The front end of a drone's spray lance needs a fitting that joins the water pipe to a nozzle which customers can change. Measure everything back from the face on which the nozzle seats.

The nozzle has a G1/8 thread from 2 to 7.5 mm in. Beyond it a plain 7.9 mm stub runs on to 14 mm, with a 6.5 x 1 mm O-ring between 11.5 and 12.8 mm that seals outward. The water pipe is stainless, 6.35 mm outside and 4.95 mm inside, and ends at 65 mm. It is to be brazed in. Around it the lance's aluminium tube, 17.25 mm inside, ends at 57 mm and must be held in line.

A two-piece plastic sleeve closes round the fitting. Its nose, 2 mm thick with a 10.8 mm hole, lies between 21 and 23 mm and has to be kept from sliding; behind it the sleeve is 21 mm across inside. The pressure reaches 200 bar, and a knock pushes back with 75 N. Annual quantity 600.

With 200 bar inside and a brazed stainless pipe behind, I turn the fitting from 304 bar. It brazes well to the pipe and doesn't rust in detergent.

The O-ring seals in a smooth 8 mm bore from 11 to 14.5 mm deep, so the thread stays out of the pressure. The outside is 12.6 mm there, which leaves 2.3 mm of wall. That is thick for such a bore, so the stress peaks at the bore's surface, with 20 × (12.6² + 8²) / (12.6² − 8²) = 47 MPa; 304 yields at about 205 MPa. A short cone leads the O-ring in past the thread. The water pushes the nozzle out with about 1,000 N, which 5.5 mm of G1/8 thread carries.

The pipe enters a 6.5 mm socket, 10 mm deep. Pressure pulls there with 660 N over 200 mm² of braze, or 3.3 MPa. Between pipe and nozzle the bore is 5 mm, close to the pipe's 4.95 mm.

At the back a 17.1 mm spigot, 18 mm long, is bonded in the lance's tube. A groove 2.5 mm wide and 10.6 mm across catches the sleeve's nose.

CAD program (OpenSCAD, mm):

```openscad
// Nozzle holder, placed along z as in the lance: the nozzle seats on the face at z = 997, and depths from it run toward lower z.

$fn = 96;
eps = 0.01;

LANCE_X = [-163, 940];
LINER_X = [-147, 932];
BUSH_FIT = 17.1;
G18 = 9.728;
HOLDER_X = [922, 997];
TIP_X = [822, 976];

LINER_SEAT = 6.5;
PORT_DEPTH = 9.9;
PORT_THREAD = 8.5;
WATER_BORE = 5;
GLAND_D = 8;
GLAND = [
    [4.4, HOLDER_X[1] - PORT_DEPTH],
    [GLAND_D / 2, HOLDER_X[1] - 11],
    [GLAND_D / 2, HOLDER_X[1] - 14.5]
];
HOLDER = [
    [5.9, HOLDER_X[1]],
    [6.3, HOLDER_X[1] - 0.4],
    [6.3, LANCE_X[1] + 2],
    [BUSH_FIT / 2, LANCE_X[1]],
    [BUSH_FIT / 2, HOLDER_X[0]]
];
TIP_GROOVE_D = 10.6;
TIP_GROOVE = [TIP_X[1] - 2.3, TIP_X[1] + 0.2];  // the tip sleeve's nose closes in it

// The modules below draw half sections: x is the radius, y is the height along z.

// A bore, d across, from z0 up to z1.
module rod(d, z0, z1) {
    translate([-eps, z0]) square([d / 2 + eps, z1 - z0]);
}

module tube(d, wall, z0, z1) {
    translate([d / 2 - wall, z0]) square([wall, z1 - z0]);
}

// From a G1/8 port through to the socket in which the liner is brazed.
module water_way(port, liner_end, far) {
    rod(G18, port - PORT_THREAD, port + eps);
    rod(8.8, port - PORT_DEPTH, port + eps);
    rod(WATER_BORE, far - eps, port + eps);
    rod(LINER_SEAT, far - eps, liner_end);
}

module gland() {
    polygon(concat(
        [[-eps, GLAND[0][1] + eps], [GLAND[0][0], GLAND[0][1] + eps]],
        GLAND,
        [[-eps, GLAND[2][1]]]
    ));
}

module holder() {
    rotate_extrude()
        difference() {
            polygon(concat([[0, HOLDER_X[1]]], HOLDER, [[0, HOLDER_X[0]]]));
            tube(TIP_GROOVE_D + 4, 2, TIP_GROOVE[0], TIP_GROOVE[1]);
            water_way(HOLDER_X[1], LINER_X[1], HOLDER_X[0]);
            gland();
        }
}

holder();
```
